- Underside of a two-part guard round an engine's crank pulley and belts. Air for the cooling fan also enters here.
- Datum: x from the fan guard's rear face toward the engine, y outward from the centreline, where the guard's halves meet.
- The floor carries the lower edges of the side sheet (outer face at y = 472) and of the rear cover (outer face at x = 261).
- A bracket below supports it with one M8 screw at x = 138, y = 170, and up to 100 N.
- Above it turn a 176 mm pulley (x = 128 to 200) and a 310 mm damper (x = 200 to 244). Their axis is 170 mm above the floor, at y = 0. They rock with the engine on rubber mounts.
- Openings: 12 mm wide at most, and well away from pulley and damper.
- 800 a year, for left and right halves.

The damper comes within 170 − 155 = 15 mm of this floor and moves with the engine. The floor therefore has to be flat, with no rim turned up under it.

I cut it from 2 mm DC01 by laser, 261 × 471 mm, weld it into its half of the guard and powder coat both together. It lies flush with the outer faces of side sheet and rear cover, and ends 1 mm short of the centreline so that the halves can close.

Air enters through 94 slots of 9 × 48 mm. They fill only the outer part, beyond y = 200, and a small field close to the fan guard. Under pulley and damper the sheet stays closed. This keeps every slot more than 100 mm from both, at the price of a floor that is only one-third open.

A 10 mm hole lets the bracket's M8 screw through to a weld nut on top. The plate has no hand: turned over, it fits the other half.

CAD program (CadQuery, mm):

```python
"""Belt guard floor. Its slots keep more than 100 from crank pulley and damper.

The fan guard's rear face is at x = -18, outward is -y, and z = 0 is the underside.
"""

import cadquery as cq

SHEET_T = 2
GUARD_X = (-140, -18)
BELT_GUARD_Y = 470
DAMPER_COVER_X = 241
STAY_X = 120
STAY_Y = 170
SLOT_W = 9
SLOT_PITCH = (26, 14)
LONG_SLOT_L, LONG_SLOT_PITCH = 48, 52  # length, and pitch along y


def long_slots(us, vs):
    """A field of long slots in straight rows, centred between its edges."""
    # for slots along y: u is -y, and v is x
    columns, rows = int((us[1] - us[0] - LONG_SLOT_L) // LONG_SLOT_PITCH), int((vs[1] - vs[0] - SLOT_W) // SLOT_PITCH[1])
    return (
        cq.Workplane("XY", origin=(sum(vs) / 2, -sum(us) / 2, 0))
        .rarray(SLOT_PITCH[1], LONG_SLOT_PITCH, rows + 1, columns + 1)
        .rect(SLOT_W, LONG_SLOT_L)
        .extrude(SHEET_T)
    )


x0 = GUARD_X[1]
plate = (
    cq.Workplane("XY")
    .moveTo(x0, -BELT_GUARD_Y - SHEET_T)
    .rect(DAMPER_COVER_X + SHEET_T - x0, BELT_GUARD_Y + SHEET_T - 1, centered=False)
    .extrude(SHEET_T)
    .moveTo(STAY_X, -STAY_Y)
    .circle(10 / 2)
    .cutThruAll()
)
for field in (((200, 460), (x0 + 10, DAMPER_COVER_X - 10)), ((40, 196), (x0 + 10, 32))):
    plate = plate.cut(long_slots(*field))

result = plate
```
